- Two of these separate a 120 °C vacuum housing from an air drive that must stay below 60 °C. They also carry the clamping force between the two; 800 a year.
- Datum: the drive's centre. This one lies on the +x side; its twin is turned by half a turn.
- Space between the faces: 6 mm.
- Room: out to x = 100, y = ±28, with outer corners rounded to a radius of 10 mm.
- M6 screws at (92, ±11) and a 5 mm dowel at (93, 0) pass through.
- Under it, at (57, 0), lies a loose cylinder cap, 56 mm across, with an M3 thread on its axis. The plate holds the cap down against 1.5 kN of air, and cap and plate are fitted as one.
- Plug heads, 8 mm across, stand up at (±30, 20), one beside each plate.

The plate has to be stiff in compression and a poor conductor. G10 laminate does both: at about 0.3 W/m·K it passes some 500 times less heat than aluminium of the same size. It is milled from sheet.

The outline is 62 × 54 mm, centred at x = 68. That leaves 1 mm to the room's limits outside, and starts 3 mm clear of the plug heads inside. It covers most of the cap, about 2,200 mm², so 1.5 kN of air presses with less than 1 MPa.

Screws and dowel share one hole size, 6.6 mm. The dowel passes freely, since it locates the metal parts and not this plate.

An M3 screw ties the cap on from above. Its head sits in a counterbore 3.5 mm deep, 0.5 mm below the surface, so it can't touch the hot housing.

The model, in build123d:

```python
"""Insulator."""

from build123d import *

INSULATOR = (62, 54, 10)
INSULATOR_X = 68
INSULATOR_T = 6
DRIVE_DOWELS = [(-93, 0), (93, 0), (-30, -21)]
CYLINDER_X = 57
CAP_SINK = (6.5, 3.5)
TIE_SCREWS = [(x, y) for x in (-92, 92) for y in (-11, 11)]  # M6
CLEAR = {3: 3.4, 4: 4.5, 5: 5.5, 6: 6.6, 8: 9}
UP = (Align.CENTER, Align.CENTER, Align.MIN)


def on_z(z, points):
    return [(x, y, z) for x, y in points]


def holes(points, along, d, depth):
    with Locations(*[Plane(origin=p, z_dir=along) for p in points]):
        Cylinder(d / 2, depth, align=UP, mode=Mode.SUBTRACT)


RISE = (0, 0, 1)

with BuildPart() as insulator:
    with BuildSketch():
        with Locations((INSULATOR_X, 0)):
            RectangleRounded(*INSULATOR)
    extrude(amount=INSULATOR_T)
    holes(on_z(0, [*TIE_SCREWS[2:], DRIVE_DOWELS[1]]), RISE, CLEAR[6], INSULATOR_T)
    with Locations((CYLINDER_X, 0, INSULATOR_T)):
        CounterBoreHole(CLEAR[3] / 2, CAP_SINK[0] / 2, CAP_SINK[1])

result = insulator.part
```
